To keep a robot's sliding door level, one shaft drives the belts at both its sides. From the middle of the shaft, ball bearings with 8 mm bores stand at about x ±160. Belt pulleys with 8 mm bores follow, belt centres at ±188.75, outer faces at ±195.5 and M4 set screws at ±176. A clutch brings 0.45 N m, and a lock holds 2 N m; each has an 8 mm bore and one set screw, at x 14 and −91 for one door and at −138 and 85 for the other. With the door locked, lock and clutch hold together, and one belt can pull with 154 N. All slide on from the ends, in dry air indoors. Two a robot make 6,000 a year.

Bright bar of 7.938 mm slips into 8 mm bores as it comes, also with 8 µm of zinc, so its diameter needs no machining. The bar is cut to 391 mm, flush with the pulleys' outer faces, and chamfered to enter the bores.

The set screws stand at different places for the two doors. One flat from end to end serves them all, so both doors share one part. It is 0.77 mm deep and 4.7 mm wide, enough for an M4 point, and it keeps burrs from the screws below the round surface.

The pulley overhangs its bearing by 29 mm. At 154 N that bends the shaft by 4.5 N m, or about 105 MPa at the section with the flat, far below the steel's yield. If the lock's whole 2 N m goes to the farther pulley, the shaft twists by about 1°, which lets that side of the door move some 0.3 mm. The door stays level.

The part in CadQuery (millimetres):

```python
"""Cross shaft. Lies along x, with one flat from end to end for the set screws of clutch, lock and pulleys."""

import cadquery as cq

FAR = 300  # beyond the shaft's ends
SHAFT_D = 7.938
SHAFT_FLAT = 3.2
SHAFT_HALF = 195.5

result = (
    cq.Workplane("YZ")
    .circle(SHAFT_D / 2)
    .extrude(SHAFT_HALF, both=True)
    .faces("<X or >X")
    .edges()
    .chamfer(0.5)
    .cut(cq.Workplane("XY", origin=(0, 0, SHAFT_FLAT)).rect(2 * FAR, 10).extrude(5 - SHAFT_FLAT))
)
```
